This is the left outer skin of a four-wheeled robot's welded shell. Heights are from the floor, x from the robot's mid-length, and depth inward from the skin's outer plane.

Wheels of 252 diameter turn at x = ±288, 126 high, and pass through the skin's plane. Between them the skin closes the flank down to the belly at 80. Inner walls behind the wheels lie 57 deep, and their roofs are 274 high. At the top a deck ring is welded inside, level with 392. From 343 high upward the end panels' side edges are at x = ±392, 57 deep. Below that the end panels run out into a nose and a tail, whose sides the inner walls close from x = ±390 outward, also 57 deep.

Two lifting handles of 14 mm bar pass through at x = ±129 and ±289, 346 high. Each takes 650 N upward into a doubler welded behind the skin. Rain, washing and knocks are normal. Build rate: 60 robots a year, one each.

Two areas have to be covered: a band above the wheels and a bay between them. I make them one piece of 1.9 mm DC01, so no weld runs across the visible flank.

The band runs from 274 to 392 high, which leaves 22 over the tyres. Its ends fold in at 45 degrees and meet the end panels, and below 343 the inner walls, 57 deep, 1 mm short for the weld. The bay spans x = ±133, 29 clear of the tyres. Its two edges fold back 57 to the inner walls, closing the wheel arches and stiffening the sheet.

Band and bay bend along different lines, so reliefs part them at the corners and a flat web about 256 wide joins them. The handle holes are 14.4, a close fit for welding.

At this volume, laser cutting and four simple folds need no dies. Powder coat follows welding.

The part in FreeCAD (millimetres):

```python
"""Left panel. Z = 0 is 274 above the floor, at the band's lower edge; Y = 0 is the outer plane, and +Y runs inward.
X = 0 is the robot's mid-length, and +X points to its rear."""

import math

import FreeCAD as App
import Part
from FreeCAD import Vector

SKIN = 1.9
BEND_R = 2  # inside the folds
DECK_X = 392
CORNER = 57
BELLY_Z, ARCH_Z, WALL_Z, BAY_X = 80, 274, 392, 133
HANDLE_D = 14
HANDLE_X = 209
HANDLE_Z = 346
HANDLE_SPAN = 160


def outline(points, z):
    """A polygon; a third number rounds that corner."""
    corners = []
    for k, point in enumerate(points):
        corner = Vector(point[0], point[1], z)
        if len(point) < 3:
            corners.append([corner])
            continue
        before, after = points[k - 1], points[(k + 1) % len(points)]
        u = (Vector(before[0], before[1], z) - corner).normalize()
        v = (Vector(after[0], after[1], z) - corner).normalize()
        radius, half = point[2], u.getAngle(v) / 2
        reach = radius / math.tan(half)
        middle = corner + (u + v).normalize() * (radius / math.sin(half) - radius)
        corners.append([corner + u * reach, middle, corner + v * reach])
    edges = []
    for a, b in zip(corners, corners[1:] + corners[:1]):
        if len(a) == 3:
            edges.append(Part.Arc(*a).toShape())
        edges.append(Part.LineSegment(a[-1], b[0]).toShape())
    return Part.Face(Part.Wire(edges))


def left_of(points, t):
    """The open line that runs t to the left of the given one."""
    spots = [Vector(x, y, 0) for x, y in points]
    sides = [Vector(a.y - b.y, b.x - a.x, 0).normalize() for a, b in zip(spots, spots[1:])]
    moved = [p + (m + n) * (t / (1 + m.dot(n))) for p, m, n in zip(spots, [sides[0], *sides], [*sides, sides[-1]])]
    return [(p.x, p.y) for p in moved]


def folded(points, t, z0, z1, r=BEND_R):
    """A strip of sheet, from z0 to z1, that lies to the left of the line and is bent at its corners."""
    near, far = list(points), left_of(points, t)
    for k, (a, b, c) in enumerate(zip(points, points[1:], points[2:]), 1):
        turns_left = (b[0] - a[0]) * (c[1] - b[1]) > (b[1] - a[1]) * (c[0] - b[0])
        near[k], far[k] = (*near[k], r + t * turns_left), (*far[k], r + t * (not turns_left))
    return outline(near + far[::-1], z0).extrude(Vector(0, 0, z1 - z0))


HANDLE_ENDS = [(i * HANDLE_X + j * HANDLE_SPAN / 2, HANDLE_Z) for i in (-1, 1) for j in (-1, 1)]


def side_panel():
    """The band with its two corner facets, and the bay between the wheels with its two returns."""
    facet = CORNER - 1
    knee = DECK_X - CORNER
    band = folded([(-knee - facet, facet), (-knee, 0), (knee, 0), (knee + facet, facet)], SKIN, 0, WALL_Z - ARCH_Z)
    bay = folded([(-BAY_X, CORNER), (-BAY_X, 0), (BAY_X, 0), (BAY_X, CORNER)], SKIN, BELLY_Z - ARCH_Z, -BEND_R)
    half = BAY_X - SKIN - BEND_R - 1
    bridge = Part.makeBox(2 * half, SKIN, BEND_R, Vector(-half, 0, -BEND_R))  # between the bend reliefs
    holes = [
        Part.makeCylinder((HANDLE_D + 0.4) / 2, SKIN, Vector(x, 0, z - ARCH_Z), Vector(0, 1, 0))
        for x, z in HANDLE_ENDS
    ]
    return band.multiFuse([bridge, bay]).removeSplitter().cut(holes)


result = side_panel()
Part.show(result)
```
